The lid of a laser cutter rides on two gas struts. Each strut's lower stud is bolted through a 1.2 mm steel cabinet wall, which needs reinforcing behind the stud. The same part must also reinforce a 1.2 mm shelf where one bolt ties it to the machine's frame.

- Stud: M6, with a 12 mm hexagonal collar against the wall's front.
- Strut force, 15.2 mm out from the wall: 104 N, nearly level, with the lid shut; 80 N, nearly upright, with it open.
- Room behind the wall, from the stud: 20 mm up and down, 40 mm to each side.
- Shelf bolt: M5. Shelf and frame are 16.8 mm apart, and a spacer of 10 mm diameter takes 13.8 mm of that.
- Use: indoors, never removed.
- Quantity: 1200 a year, three to a machine.

The strut pushes 15.2 mm off the wall, so it tries to tip the stud: 104 N x 15.2 mm = 1.6 N m with the lid shut. Across the 12 mm collar that is a couple of 132 N. Across a 50 mm plate it falls to 32 N, so the long side lies level, in line with the larger force. With the lid open, 80 N x 15.2 mm = 1.2 N m acts across the 24 mm height, which gives 51 N.

The plate is laser-cut from 3 mm S235, welded to the sheet and powder-coated with it. The 3 mm also fills what the spacer leaves between shelf and frame.

One 6.6 mm hole in the middle serves both jobs. It fits the M6 stud, and gives the M5 bolt 1.6 mm of play for lining the shelf up with the frame. The plate is flat and symmetrical, so one blank suits all three places and has no wrong face.

The part in FreeCAD (millimetres):

```python
"""Strut pad. Spreads a force in the sheet: behind a gas strut's stud, and under the shelf's right tie."""

import FreeCAD as App
import Part
from FreeCAD import Vector

LUG = 3
CLEAR = {3: 3.4, 4: 4.5, 5: 5.5, 6: 6.6, 8: 9}
STRUT_PAD = (50, 24)
RADIUS = 3

width, height = STRUT_PAD

plate = Part.makeBox(width, height, LUG, Vector(-width / 2, -height / 2, 0))
corners = [
    e
    for e in plate.Edges
    if abs(e.Vertexes[0].X - e.Vertexes[1].X) < 1e-6 and abs(e.Vertexes[0].Y - e.Vertexes[1].Y) < 1e-6
]
plate = plate.makeFillet(RADIUS, corners)

hole = Part.makeCylinder(CLEAR[6] / 2, LUG + 2, Vector(0, 0, -1))

result = plate.cut(hole)
Part.show(result)
```
